Two arches join a cargo drone's skids to its belly, and they are the only springs in the landing gear. Design the arch, 60 a year.

Work in the arch's own plane, from the middle of its top. Clamps with rubber liners of 80 bore, 44 wide, hold it at ±400. The skids' axes lie at ±1,050 and 869 lower. On each skid stands a sleeve of 80.6 bore and 150 long, leaning inward at 67 degrees from the horizontal. Two M8 bolts cross it, 88 and 128 from the skid's axis, square to both skid and leg. The arch's plane leans 20 degrees from upright, its top toward the aircraft's middle, so the bolts lie 8 degrees out of that plane, their outer ends turned away from the aircraft's middle.

The aircraft stands at up to 873 kg. A hard landing brings 1,146 J into the four legs. At 1,100 J each leg takes about 8 kN in the arch's plane. Nothing should stay bent. It is used outdoors. Our own furnace takes only 900 x 600 x 600, but work may be sent out.

Clamps and sleeves fix the outside at 80. The brief's 8 kN goes with a 2.5 wall, whose section modulus is 11,440 mm³. From skid to clamp the lever is 650, so 8 kN gives 455 MPa, and an estimated 465 where the knee begins. 7075-T6 yields near 503. Even with the wall of 3 chosen below, which lowers the 455 to 419, 6061-T6, at 276, would store only 1,100 x (276 / 419)² = 477 J.

The knees have a radius of 400. At 800 the bends would run right through the clamps. But 400 stretches the outer fibre by 40 / 400 = 10%, and T6 tube cracks at 7 to 8%. So the tube is bent annealed over a mandrel, then solution treated and aged to T6 by an outside firm, since the arch is 2.1 m wide. The bolt holes are drilled after that, so the quench can't move them. The paint cures cold and leaves the temper alone.

The wall is 3. At 2.5 the full 1,146 J would raise the stress by 2%, to 475 MPa, and a tube at the standard's lowest yield, 455 MPa, would begin to set. That misses the need by 20 MPa, and a drop test of the first gear can't vouch for a softer tube in a later one. A wall of 3 raises the second moment of area from 457,000 to 539,000 mm⁴, and at the same energy the stress falls with its root, to 475 x √(457 / 539) = 437 MPa. Each leg then takes about 8.9 kN, and each arch weighs 1 kg more. The margin is still thin, 18 MPa with the softest tube, so the first gear gets a drop test.

The model, in CadQuery:

```python
"""Cross tube."""

import math
import cadquery as cq

TUBE_D = 80
CROSS_WALL = 3  # at 2.5 a hard landing could leave the softest tube of the standard bent
CROSS_Z, CROSS_TILT, KNEE_ANGLE, TRACK = 858, 20, 67, 2100
KNEE_R = 400  # as tight as the thin tube is bent while annealed
SHOE_T = 1
SKID_Z = TUBE_D / 2 + SHOE_T
TEE_D = 85
LEG_END = 65
TEE_BOLTS = (88, 128)
LEG_DROP = (CROSS_Z - SKID_Z) / math.cos(math.radians(CROSS_TILT))
KNEE_Y = TRACK / 2 - LEG_DROP / math.tan(math.radians(KNEE_ANGLE))
CLEAR = {3: 3.4, 4: 4.5, 5: 5.5, 6: 6.6, 8: 9, 10: 11, 12: 13}
BOTH = (1, -1)

LEG_COS, LEG_SIN = math.cos(math.radians(KNEE_ANGLE)), math.sin(math.radians(KNEE_ANGLE))
LEG_TIP = (TRACK / 2 - LEG_END * LEG_COS, -LEG_DROP + LEG_END * LEG_SIN)
BEND = KNEE_R * math.tan(math.radians(KNEE_ANGLE / 2))  # from the knee's corner to each end of its arc


def bent_tube():
    path = (
        cq.Workplane("YZ")
        .moveTo(-LEG_TIP[0], LEG_TIP[1])
        .lineTo(-KNEE_Y - BEND * LEG_COS, -BEND * LEG_SIN)
        .tangentArcPoint((-KNEE_Y + BEND, 0), relative=False)
        .lineTo(KNEE_Y - BEND, 0)
        .tangentArcPoint((KNEE_Y + BEND * LEG_COS, -BEND * LEG_SIN), relative=False)
        .lineTo(*LEG_TIP)
    )
    end = cq.Plane(origin=(0, -LEG_TIP[0], LEG_TIP[1]), xDir=(1, 0, 0), normal=(0, LEG_COS, LEG_SIN))
    return cq.Workplane(end).circle(TUBE_D / 2).circle(TUBE_D / 2 - CROSS_WALL).sweep(path)


def leg_holes(sy):
    """The tee's bolt holes, square to the leg and to the skid's axis."""
    tilt = math.radians(CROSS_TILT)
    way = cq.Vector(0, -sy * LEG_COS, LEG_SIN)
    inward = cq.Vector(-math.cos(tilt), 0, math.sin(tilt))
    across = way.cross(inward).normalized()
    foot = cq.Plane(origin=(0, sy * TRACK / 2, -LEG_DROP), xDir=way, normal=across)
    return (
        cq.Workplane(foot)
        .pushPoints([(z, 0) for z in TEE_BOLTS])
        .circle(CLEAR[8] / 2)
        .extrude(TEE_D / 2, both=True)
    )


def make_cross_tube():
    """Bent from annealed 7075-O tube, then solution treated and aged to T6 before it is drilled. Its paint cures cold, to keep the temper."""
    tube = bent_tube()
    for sy in BOTH:
        tube = tube.cut(leg_holes(sy))
    return tube


result = make_cross_tube()
```
